Inside a drone motor, two 17 × 35 × 10 mm ball bearings sit on a 17 mm shaft with 36 mm between the facing sides of their inner rings, and this piece keeps them that far apart. An M10 screw in the shaft's end clamps both inner rings and this piece against a collar, with up to 10 kN; the stack turns at up to 2,800 rpm, and nothing may touch the bearings' seals, which begin at 22.8 mm diameter. The bearings are sealed but the motor is open to damp air, and 20,000 pieces are needed a year.

Only the length matters here, so the spacer is a piece of 6061-T6 tube, sawn and then faced at both ends to 36 mm. The two faces must be parallel, since a wedge would tilt the inner rings and bend the shaft when the screw is tightened.

The outside is 21 mm, which stays 0.9 mm a side inside the seals. The wall is 1.8 mm, so the bore is 17.4 mm. It slides over the shaft with 0.2 mm to spare all round and needs no machining.

The section is π/4 × (21² − 17.4²) = 109 mm². At 10 kN that is 92 MPa, well under the alloy's yield of about 240. Steel would only add weight.

CAD program (build123d, mm):

```python
"""Bearing spacer."""

from build123d import *

Z = Vector(0, 0, 1)
UP = (Align.CENTER, Align.CENTER, Align.MIN)
BEARING_Z = (14, 60)
BEARING_W = 10
WAVE_H = 1.7


def on(at, way):
    """A place whose z points along way."""
    return Plane(Vector(at), z_dir=way).location


def rods(feet, way, d, high, mode=Mode.ADD):
    with Locations(*[on(foot, way) for foot in feet]):
        Cylinder(d / 2, high, align=UP, mode=mode)


def tube(way, d, wall, start, end):
    rods([Vector(way) * start], way, d, end - start)
    rods([Vector(way) * start], way, d - 2 * wall, end - start, Mode.SUBTRACT)


BASE_SEATS = (BEARING_Z[0] + BEARING_W, BEARING_Z[1] - WAVE_H)
SPACER_D, SPACER_WALL, SPACER_L = 21, 1.8, BEARING_Z[1] - BASE_SEATS[0]

with BuildPart() as spacer:
    tube(Z, SPACER_D, SPACER_WALL, 0, SPACER_L)

result = spacer.part
```
